If the control fails, a robot's two arms could fold onto each other. A pair of bumpers on the back of the lower arm must catch the crank first, 335 mm from the pivot they share. Each sits on a flat pad 104 mm long, with two M6 threads 40 mm apart along the arm, 42 mm to one side of the centre plane. The crank's fork comes down at about 24° to the pad, on two legs that begin 31 mm either side of the centre plane. The motor can press with 6,840 N m, or about 10 kN on each bumper. The fork must be caught about 87 mm above the arm's axis, and the pad is 47 mm above it. Dust and some oil are present; 1,600 a year.

A soft block has to stop a steel-hard fork without letting it reach the screws. NBR stands oil, and compression moulding makes the block in one shot, parted at its foot.

It is 84 × 36 mm at the foot and 40 mm high. At 36 mm wide it spans 24 to 60 mm from the centre plane, so it lies under the inner edge of a leg. The sides lean 5° for release, and the top edge is rounded 5 mm because the sloping fork touches one end first.

Each screw sits in a 19 mm well whose floor is 10 mm thick. The hole through that floor is slightly under 12 mm, so it grips a metal sleeve; the screw clamps on the sleeve and does not crush the rubber. With a washer and an M6 cap head in the well, about 22 mm of rubber still stands above the head. How far 10 kN squashes the block is to be tested.

CAD program (FreeCAD, mm):

```python
"""Bumper. The origin is the middle of its foot, on the pad; x runs along the arm and z away from it."""

import math
import FreeCAD as App
import Part
from FreeCAD import Vector

BUMPER, BUMPER_SCREW_PITCH, BUMPER_FLOOR = (84, 36, 40), 40, 10
BUMPER_SLEEVE_D, BUMPER_WASHER_D = 12, 18


def oblong(length, width, r, level):
    """The closed wire of a rectangle with round corners, centred on the z axis."""
    u, v = length / 2 - r, width / 2 - r
    corners = []
    for k, (x, y) in enumerate([(u, v), (-u, v), (-u, -v), (u, -v)]):
        angles = [math.radians(90 * k + a) for a in (0, 45, 90)]
        corners.append([Vector(x + r * math.cos(a), y + r * math.sin(a), level) for a in angles])
    edges = []
    for corner, following in zip(corners, corners[1:] + corners[:1]):
        edges.append(Part.Arc(*corner).toShape())
        edges.append(Part.LineSegment(corner[2], following[0]).toShape())
    return Part.Wire(edges)


def open_pocket(x, r, floor, top, lean):
    """A round pocket with this radius at its floor, which widens upward."""
    depth = top - floor
    return Part.makeCone(r, r + depth * math.tan(math.radians(lean)), depth, Vector(x, 0, floor))


long, wide, high = BUMPER

# The block, drafted away from the foot, with its far edges rounded
inset = high * math.tan(math.radians(5))
bumper = Part.makeLoft([
    oblong(long, wide, 11, 0),
    oblong(long - 2 * inset, wide - 2 * inset, 11 - inset, high),
], True, True)
far = [e for e in bumper.Edges if all(abs(v.Z - high) < 1e-4 for v in e.Vertexes)]
bumper = bumper.makeFillet(5, far)

for s in (1, -1):
    x = s * BUMPER_SCREW_PITCH / 2
    bumper = bumper.cut(open_pocket(x, BUMPER_WASHER_D / 2 + 0.5, BUMPER_FLOOR, high + 1, 2))
    bumper = bumper.cut(open_pocket(x, BUMPER_SLEEVE_D / 2 - 0.3, -1, BUMPER_FLOOR + 1, 1))

result = bumper
Part.show(result)
```
